- Guides one side of a robot's sprung front bumper and holds its switch.
- Datum: the block's front face, on the base plate's top, in the rods' plane.
- Lower rod, 35 up: ball bush with a 12 mm body reaching 30 back, flange 28 x 18 on the front face, two M3 screws 20 apart vertically.
- Upper rod, 75 up: 6 mm, inside a 10 mm spring that seats 24 behind the front face.
- A plate across the rods' tails rests against the back, 30 behind the front, when the bumper is out.
- Switch: 10 thick, 27 long, 16 high, on the inward side, centre 55 up; 2.9 tapping screws 4 and 12 back.
- Two M4 screws from below, 6 and 24 back.
- An axle bush with a 20 mm radius flange slides up and down behind, centred 19 outward and 48 back.
- Load: spring 5 to 14 N; 40 N on the bush's flange at full stroke.
- 30 a year, for left and right.

The loads are small but five neighbours meet here, so the block is printed in PA12: bores, pocket and screw seats come in one go with no set-ups. It is printed with the bores upright, which keeps them round.

The body is 20 wide, 30 long and 84 high. The bush's bore is 12.3 mm, since the flange screws hold the bush. The upper rod only passes through, in a 7 mm hole, and its spring sits in an 11.5 mm pocket 24 deep, with 4.25 mm of wall at each side.

The switch's pilot holes go right through the block, so that the same piece serves left and right. M4 and M3 screws go into melted-in brass inserts, as threads cut in nylon wear.

At the back, a square outer corner would pass the axle bush's flange by only 0.1 mm. A 2 mm chamfer opens that to about 1 mm.

The part in OpenSCAD (millimetres):

```openscad
// Guide block.

$fn = 96;
eps = 0.01;

ROD_Z = [58, 98];
PLATE_T = 4;
PLATE_Z = 19;
PLATE_TOP = PLATE_Z + PLATE_T;
BLOCK_L = 30;
BLOCK_W = 20;
BLOCK_H = ROD_Z[1] + 9 - PLATE_TOP;
BLOCK_R = 6;
BLOCK_CHAMFER = 2;  // room for the axle's bushes
BLOCK_SCREWS = [6, 24];
BUSH_D = 12;  // linear ball bush LMH6LUU
BUSH_HOLES = 20;
ROD_D = 6;
SPRING_POCKET = 24;
BUMPER_SPRING_OUTER = 10;
SWITCH_Z = 78;
SWITCH_SCREWS = [4, 12];
INSERT_L = 6;  // heat-set inserts: the hole is 1 over the thread and 2 deeper than the insert
SIDES = [-1, 1];
EDGE = 0.5;  // chamfer at the mouths of bores

low = ROD_Z[0] - PLATE_TOP;
high = ROD_Z[1] - PLATE_TOP;

// Flat-bottomed hole, up from the origin.
module hole(d, depth) {
    translate([0, 0, -eps])
        cylinder(d = d, h = depth + eps);
}

module insert_hole(thread) {
    hole(thread + 1, INSERT_L + 2);
}

// Lead-in chamfer on a bore.
module mouth(d) {
    translate([0, 0, -eps])
        cylinder(r1 = d / 2 + EDGE + eps, r2 = d / 2, h = EDGE + eps);
}

// Places a cutter on the front face, pointing into the block.
module from_front(z) {
    translate([0, 0, z])
        rotate([-90, 0, 0])
            children();
}

// The block's outline, drawn in at the sides and the top.
module outline(inset = 0) {
    hull() {
        translate([-BLOCK_W / 2 + inset, 0])
            square([BLOCK_W - 2 * inset, BLOCK_H - BLOCK_R]);
        for (k = SIDES)
            translate([k * (BLOCK_W / 2 - BLOCK_R), BLOCK_H - BLOCK_R])
                circle(r = BLOCK_R - inset);
    }
}

module slab(length, inset = 0) {
    translate([0, length, 0])
        rotate([90, 0, 0])
            linear_extrude(length)
                outline(inset);
}

difference() {
    hull() {
        slab(BLOCK_L - BLOCK_CHAMFER);
        slab(BLOCK_L, BLOCK_CHAMFER);
    }

    from_front(low) {
        hole(BUSH_D + 0.3, BLOCK_L + eps);
        mouth(BUSH_D + 0.3);
    }
    from_front(high) {
        hole(ROD_D + 1, BLOCK_L + eps);
        hole(BUMPER_SPRING_OUTER + 1.5, SPRING_POCKET);
        mouth(BUMPER_SPRING_OUTER + 1.5);
    }

    for (y = SWITCH_SCREWS)
        translate([BLOCK_W / 2, y, SWITCH_Z - PLATE_TOP])
            rotate([0, -90, 0])
                hole(2.3, BLOCK_W + eps);

    for (y = BLOCK_SCREWS)
        translate([0, y, 0])
            insert_hole(4);

    for (k = SIDES)
        from_front(low + k * BUSH_HOLES / 2)
            insert_hole(3);
}
```
